Two of these end the elbow's swing on a welding robot, one for each direction; that makes 1,000 a year.

Each sits in the cast aluminium elbow, square to its side face, 85 mm from the joint's axis. Measured outward from that face, a cast lug on the lower arm comes past with its tip at 14 mm. The lug is nearly straight to 26 mm and widens beyond that. A rubber sleeve, 11.5 bore, 15 outside and 25 long, goes over the exposed part as a buffer. The elbow is solid for at least 26 mm behind the face.

The drive's peak torque is 412 N m, and the pin must stand that without lasting harm. If the arm overruns at speed, the pin may bend but must never snap and drop the arm.

At 85 mm, 412 N m is 4.85 kN. With 25 mm standing out, the pin meets the lug between 14 and 25 mm, so the force acts about 19.5 mm from the face. It also ends 1 mm short of where the lug widens.

A Ø12 pin then sees 4,847 × 19.5 / 169.6 = 557 MPa at its root. Mild steel would yield. Quenched and tempered 42CrMo4 does not, and left at that toughness it bends in an overrun instead of breaking, as a hardened pin could.

The pin is plain: 50 mm long, half of it pressed into the elbow. It is turned from treated bar and blackened. The same diameter grips the 11.5 bore of the rubber sleeve. The 0.8 mm chamfers at both ends lead it into the hole and the sleeve onto it, so it has no wrong way round.

CAD program (build123d, mm):

```python
"""Long stop pin. z runs outward from its pressed-in end; the elbow's face is at z = 25."""

from build123d import *

def steps(start, *lands):
    """Points (diameter, z) of a stepped round: each land is (diameter, the z at which it ends)."""
    return [p for (d, z), z0 in zip(lands, [start, *(z for _, z in lands)]) for p in ((d, z0), (d, z))]


def profile(outside, inside=None, edge=0.4):
    """Half section (r, z) of a turned piece: up the outside, down the inside, with its square outer edges chamfered."""
    inside = inside or [(0, outside[0][1]), (0, outside[-1][1])]
    loop, out = [Vector(d / 2, z) for d, z in outside + inside[::-1]], []
    for a, b, c in zip(loop[-1:] + loop, loop, loop[1:] + loop):
        come, go = (b - a).normalized(), (c - b).normalized()
        sharp = b.X > 0 and come.cross(go).Z > 0.99 and min((b - a).length, (c - b).length) > 2.2 * edge > 0
        out += [b - come * edge, b + go * edge] if sharp else [b]
    return [(round(p.X, 3), round(p.Y, 3)) for p in out]


SHORT_STOP = (12, 43)
LONG_STOP = (12, 50)
J2_STOP = (16, 50)
PIN_SECTIONS = {pin: profile(steps(0, pin), edge=0.8) for pin in (SHORT_STOP, LONG_STOP, J2_STOP)}
points = PIN_SECTIONS[LONG_STOP]
plane = Plane.XZ
axis = Axis.Z
blends = ()

with BuildPart() as p:
    with BuildSketch(plane) as s:
        with BuildLine():
            Polyline(*points, close=True)
        make_face()
        for k, r in blends:
            fillet(s.vertices().sort_by_distance((*points[k], 0))[0], r)
    revolve(axis=axis)

result = p.part
```
